- The ring on which the disc of a high-vacuum valve shuts; it is also the floor of the valve's welded body. 40 a year.
- Above: a stainless shell, 159 outside and 153 inside, is welded on. The shell's far end has an opening of 140.
- Below: a flanged adapter with a bore of 118 and an O-ring of 124 x 3 in its own groove. It is held by 20 M5 screws on a circle of 145, from below.
- The disc, 138 across, comes down from above with an O-ring on a mean diameter of 126. Disc and ring press with up to 3.3 kN.
- High vacuum on both sides of the disc, or atmosphere on either. Baked at 100 °C.
- Both sealing faces must be flat and smooth after welding.

Welding the shell on will pull this ring, so both sealing faces are left with stock and turned afterwards. The upper one can then be reached only through the 140 opening. I therefore raise it by 0.5 and end it at 136 across, where a tool still gets to its outer edge. It starts at 120, so the disc's O-ring lands well inside it.

The ring is 304, 16 thick, with a bore of 118 to match the adapter. A step 6 up carries the shell's end, and a spigot of 152.8 centres it in the 153 bore.

The 20 M5 holes are blind. Thread and core together go 11 deep, which leaves 4.5 of metal under the vacuum side, so no screw can become a leak. The bore's upper edge is chamfered by 1.

The part in build123d (millimetres):

```python
"""Valve seat."""

import math
from build123d import *

Z = Vector(0, 0, 1)
UP = (Align.CENTER, Align.CENTER, Align.MIN)
SEAT_T = 16
SEAT_STEP = 6
SEAT_BORE = 118
SEAT_CIRCLE = 145
SEAT_SCREWS = 20
SEAT_FACE_R = 68  # a raised face, which a tool reaches through the opening at the shell's far end
SHELL_R = 79.5
SHELL_WALL = 3
WELD_PLAY = 0.1
G8, G4 = 9.728, 13.157  # G1/8 and G1/4 to ISO 228
PITCHES = {3: 0.5, 4: 0.7, 5: 0.8, 6: 1, 8: 1.25, 10: 1.5, 12: 1.75, 16: 2, G8: 0.907, G4: 1.337}


def at(point, z=Z, x=None):
    """A place whose z axis, and x axis if given, point the ways named."""
    return Location(Plane(origin=point, z_dir=z, x_dir=x))


def circle(diameter, count, z=0):
    """Points on a bolt circle, straddling the axes."""
    turns = [math.tau * (k + 0.5) / count for k in range(count)]
    return [(diameter / 2 * math.cos(a), diameter / 2 * math.sin(a), z) for a in turns]


def rod(points, way, d, length, mode=Mode.ADD):
    with Locations(*[at(p, way) for p in points]):
        Cylinder(d / 2, length, align=UP, mode=mode)


def drill(points, way, d, depth):
    rod(points, way, d, depth, Mode.SUBTRACT)


def core(d, pitch=None):
    return round(d - (pitch or PITCHES[d]), 1)


def run_out(pitch):
    return math.ceil(2 * pitch)


def tap(points, way, d, depth, pitch=None):
    """Blind threads, whose core holes run two pitches deeper."""
    drill(points, way, d, depth)
    drill(points, way, core(d, pitch), depth + run_out(pitch or PITCHES[d]))


def turn(*outline, mode=Mode.ADD):
    """Revolves an outline of (radius, z) or (radius, z, fillet) about the z axis."""
    with BuildSketch(Plane.XZ) as section:
        with BuildLine():
            Polyline(*[point[:2] for point in outline], close=True)
        make_face()
        for r, z, radius in (point for point in outline if len(point) > 2):
            fillet(section.vertices().sort_by_distance((r, z, 0))[0], radius)
    revolve(section.sketch, Axis.Z, mode=mode)


def turned(*outline):
    with BuildPart() as piece:
        turn(*outline)
    return piece.part


def valve_seat(stock=0):
    bore, spigot, top = SEAT_BORE / 2, SHELL_R - SHELL_WALL - WELD_PLAY, SEAT_T + stock
    return turned((bore, -stock), (SHELL_R, -stock), (SHELL_R, SEAT_STEP), (spigot, SEAT_STEP), (spigot, SEAT_T - 1), (spigot - 0.5, SEAT_T - 0.5), (SEAT_FACE_R, SEAT_T - 0.5),
                  (SEAT_FACE_R, top), (bore + 1, top), (bore, top - 1))


ring = valve_seat()
with BuildPart() as seat:
    add(ring)
    tap(circle(SEAT_CIRCLE, SEAT_SCREWS), Z, 5, 9)

result = seat.part
```
